- Where the motor's adapter bolts to the gear housing of a servo gear motor, this part keeps gear oil in and sprayed water out.
- All sizes are from the motor axis. Both flanges are 134 mm in diameter, cut to 120 mm across four flats.
- A round register on the housing, 107.97 mm in diameter and 3 mm high, passes through the joint and centres the adapter. It must stay free to do so.
- Four M6 studs stand on a 123 mm circle, the first at 64° from the horizontal, the others at 90° steps.
- Air that warms by 60 K inside gains 60/293 = 0.2 bar and pushes the flanges apart with 0.02 N/mm² × π × 54² mm² = 183 N.
- Surroundings 0 to 40 °C; 4,000 pieces a year.

The air inside pushes with only 183 N, so a thin flat gasket is enough. Fibre gasket sheet, 0.5 mm thick, is stiff and settles little, which keeps the studs tight and the adapter square to the housing.

The inner edge is 108.4 mm in diameter. That leaves 0.2 mm round the register, so the gasket can't get between the two centring surfaces. The outer edge follows the flanges. Between them the ring is 5.8 mm wide at the flats.

The stud holes are 6.4 mm, so the gasket drops over the threads. Because the studs are turned against the flats, each hole leaves only 1.5 mm to one flat. A steel-rule die would tear or distort so narrow a web. A laser cuts it without force, and 4,000 simple outlines a year are little work for it.

The model, in CadQuery:

```python
"""Adapter gasket."""

from math import cos, radians, sin
import cadquery as cq

GASKET_SHEET = 0.5
FLANGE_FLAT = 60
FLANGE_D = 134
STUD_CIRCLE = 123
STUD_ANGLE = 64
STUDS = [(STUD_CIRCLE / 2 * cos(radians(a)), STUD_CIRCLE / 2 * sin(radians(a))) for a in range(STUD_ANGLE, 360, 90)]
REGISTER_D = 108


def flange_outline():
    return (
        cq.Sketch()
        .circle(FLANGE_D / 2)
        .rect(2 * FLANGE_FLAT, 2 * FLANGE_FLAT, mode="i")
    )


gasket = (
    cq.Workplane("XY")
    .placeSketch(flange_outline())
    .extrude(GASKET_SHEET)
    .cut(cq.Workplane("XY").circle(REGISTER_D / 2 + 0.2).extrude(GASKET_SHEET))
    .cut(cq.Workplane("XY").pushPoints(STUDS).circle(3.2).extrude(GASKET_SHEET))
)

result = gasket
```
